Behind the cover's 10 mm slots, the front bends of a heating element are live at up to 840 V and reach 760 °C within seconds. A guard is needed along them, 4,000 a year.

Measure from the bends' centre line. The turns reach a radius of 11.65 and must not be touched, or they would wear and heat unevenly. The steel frame has a shelf at each end, the two facing each other 340 apart. They are 30 wide and extend from 7 to 16 forward. M3 screws can enter through each shelf at ±11.3, 12.3 forward, and stand 6 mm into the space between. The cover's inner face is 30.5 forward.

The guard has to bear the heat shock of every pulse, and the frame's growth must not load it.

Heat shock picks the material: cordierite C410, which expands very little. A long guard of one section suits extrusion; it is then fired, and its ends are ground to length.

The section is an arch, 30 wide and 16 deep, with a round hollow of radius 13. That leaves 1.35 to the turns, enough for about 1 mm of camber over the length. The walls are 2 at the sides and 3 in front.

It is 339 long between shelves 340 apart, so the frame does not squeeze it. Two bores of 3.6 run through the thick corners, with about 1.9 of ceramic round them. The M3 screws enter them at both ends and locate the cap with play, and no ceramic has to be threaded. Because the bores come out of the extrusion die, there is no drilling either.

CAD program (CadQuery, mm):

```python
"""Edge cap. Guards the live turns behind the front slots. It stands clear of them, on the tips of four screws."""

import cadquery as cq

CAP_W, CAP_D, CAP_L, CAP_R = 30, 16, 339, 1
CAP_WALL = 2
CAP_BORE = 3.6
CAP_EDGE = 3.7
SIDES = (-1, 1)
CAP_BORES = [(s * (CAP_W / 2 - CAP_EDGE), CAP_EDGE - CAP_D) for s in SIDES]

channel = cq.Workplane("XY").circle(CAP_W / 2 - CAP_WALL).extrude(CAP_L)
bores = cq.Workplane("XY").pushPoints(CAP_BORES).circle(CAP_BORE / 2).extrude(CAP_L)

cap = (
    cq.Workplane("XY", origin=(0, -CAP_D, 0))
    .box(CAP_W, CAP_D, CAP_L, centered=(True, False, False))
    .edges("|Z and <Y")
    .fillet(CAP_R)
    .cut(channel)
    .cut(bores)
)

result = cap
```
